- Job: the upper half of a drone's body. It closes the body and ties its frames together.
- Datum: the nose mounting face and the body's axis; y aft, z up, x to port.
- Body outside: radius 88 to y = 650, then drawn in smoothly to 61 at y = 790. The lower half meets it at axis height. Inside, a strip 16 wide laps each joint from y = 16 to 650, and the first three frames have notches 17 wide for it.
- Frames bond inside, with aft faces at y = 190, 272, 444 and 728. The third is 3 thick and brings in 570 N astern, at z = 104, when the parachute opens.
- Lids, flush with the outside: 99 wide from y = 292.5 to 436.5, and 101 wide from y = 463.5 to 716.5.
- A riser guide 17 wide stands up through the back from y = 422.5 to 441.
- On each flank a level 24 mm spar passes at z = 46.5, y about 250, and wing leads at y about 305. Two 3.5 mm hoses pass at x = 70, y = 150.
- Wing fairings are glued to both flanks, over these openings. Each is in two pieces, with a seam at y = 370.
- Outdoors, sun and rain. 150 a year.

The body is round and only narrows toward the tail, so a half shell split at axis height has no undercut. It can be formed in polycarbonate over one tool, which is affordable at 150 a year. A router then cuts every opening in one setting.

The sheet is 1.1 mm thick. The parachute's pull enters through the glue on the third frame: about 255 mm of arc in each half of the body, 3 mm wide, carries 570 N at 0.37 MPa on average. The pull acts 104 mm above the axis, which adds 0.84 MPa at the top, so the glue there bears about 1.2 MPa. That is why the back stays closed between the two lids, with 26 mm of shell left there, or 21.5 mm behind the riser guide's notch.

Lid openings leave 0.5 mm all round and have 8 mm corners, since polycarbonate cracks from sharp ones. The spar windows measure 21 x 37 mm in plan, because the swept tube crosses the curved flank at a slant. The lower edge stops 0.075 mm above the axis, half of the glue line. A groove 0.4 mm deep runs a little way up each flank at y = 370, and carries on the fairings' seam.

CAD program (CadQuery, mm):

```python
"""Upper shell."""

import math
import cadquery as cq

BOND, EDGE_BOND = 0.1, 0.15  # glue lines: on a face, and between the edges of two shells
SEAM = 0.5  # gap round hatches and between skins
ROOT_SPLIT_Y = 370
FLANK_SEAM_W, FLANK_SEAM_DEPTH, FLANK_SEAM_ARC = 1, 0.4, 6  # a groove that carries the wing fairings' seam on down the flank; degrees above the axis
PITOT_HOLE = (70, 150)
BODY_R, SHELL = 88, 1.1
TAPER_Y, TAIL_Y, TAIL_R = 650, 790, 61
MIDDLE_FRAME_Y = 444
MIDDLE_T = 3  # this frame is aluminium, since it takes the parachute's pull
MIDDLE_FACE = MIDDLE_FRAME_Y - MIDDLE_T
SPAR_WINDOW, WIRE_WINDOW = (62, 83, 231, 268), (68, 82, 284, 316)  # x0, x1, y0, y1
CHUTE_HATCH = (50, 292, 437)
BATTERY_HATCH = (51, 463, 717)
HATCH_R = 8
SIDES = (1, -1)
TAPER_R = ((TAIL_Y - TAPER_Y) ** 2 + (BODY_R - TAIL_R) ** 2) / (2 * (BODY_R - TAIL_R))


def hull_radius(y, inset=0.0):
    return BODY_R - TAPER_R + math.sqrt((TAPER_R - inset) ** 2 - max(y - TAPER_Y, 0) ** 2)


def hull(inset=0.0, front=-1, back=TAIL_Y + 1):
    return (
        cq.Workplane("XY")
        .moveTo(0, front)
        .lineTo(BODY_R - inset, front)
        .lineTo(BODY_R - inset, TAPER_Y)
        .tangentArcPoint((hull_radius(back, inset), back), relative=False)
        .lineTo(0, back)
        .close()
        .revolve(360, (0, 0, 0), (0, 1, 0))
    )


def panel(x0, x1, y0, y1, radius):
    """An opening in plan."""
    return (
        cq.Workplane("XY")
        .center((x0 + x1) / 2, (y0 + y1) / 2)
        .rect(x1 - x0, y1 - y0)
        .extrude(BODY_R + 1)
        .edges("|Z")
        .fillet(radius)
    )


def hatch_plan(hatch):
    half, y0, y1 = hatch
    return panel(-half, half, y0, y1, HATCH_R)


def round_opening(x, y, d):
    return cq.Workplane("XY").center(x, y).circle(d / 2).extrude(BODY_R + 1)


UPPER_OPENINGS = {
    "pitot hose hole": round_opening(*PITOT_HOLE, 10),
    "parachute hatch": hatch_plan(CHUTE_HATCH),
    "battery hatch": hatch_plan(BATTERY_HATCH),
    "fairlead notch": panel(-13, 13, CHUTE_HATCH[2] - 12, MIDDLE_FACE + SEAM, 4.5),
    **{
        f"{hand} {what} window": panel(*sorted((side * x0, side * x1)), y0, y1, 5)
        for what, (x0, x1, y0, y1) in (("spar", SPAR_WINDOW), ("wire", WIRE_WINDOW))
        for side, hand in ((1, "port"), (-1, "starboard"))
    },
}
FLANK_SEAM_R = BODY_R - FLANK_SEAM_DEPTH + FLANK_SEAM_W / 2  # of the round groove's middle

upper_half = cq.Workplane("XY", origin=(0, -1, EDGE_BOND / 2)).box(
    2 * BODY_R + 2, TAIL_Y + 2, BODY_R + 1, centered=(True, False, False)
)
shell = hull(0, 2 * BOND, TAIL_Y - 2 * BOND).cut(hull(SHELL)).intersect(upper_half)

for opening in UPPER_OPENINGS.values():
    shell = shell.cut(opening)

for flank in SIDES:
    groove = (
        cq.Workplane("XY")
        .moveTo(flank * FLANK_SEAM_R, ROOT_SPLIT_Y)
        .circle(FLANK_SEAM_W / 2)
        .revolve(FLANK_SEAM_ARC, (0, 0, 0), (0, -flank, 0))
    )
    shell = shell.cut(groove)

result = shell
```
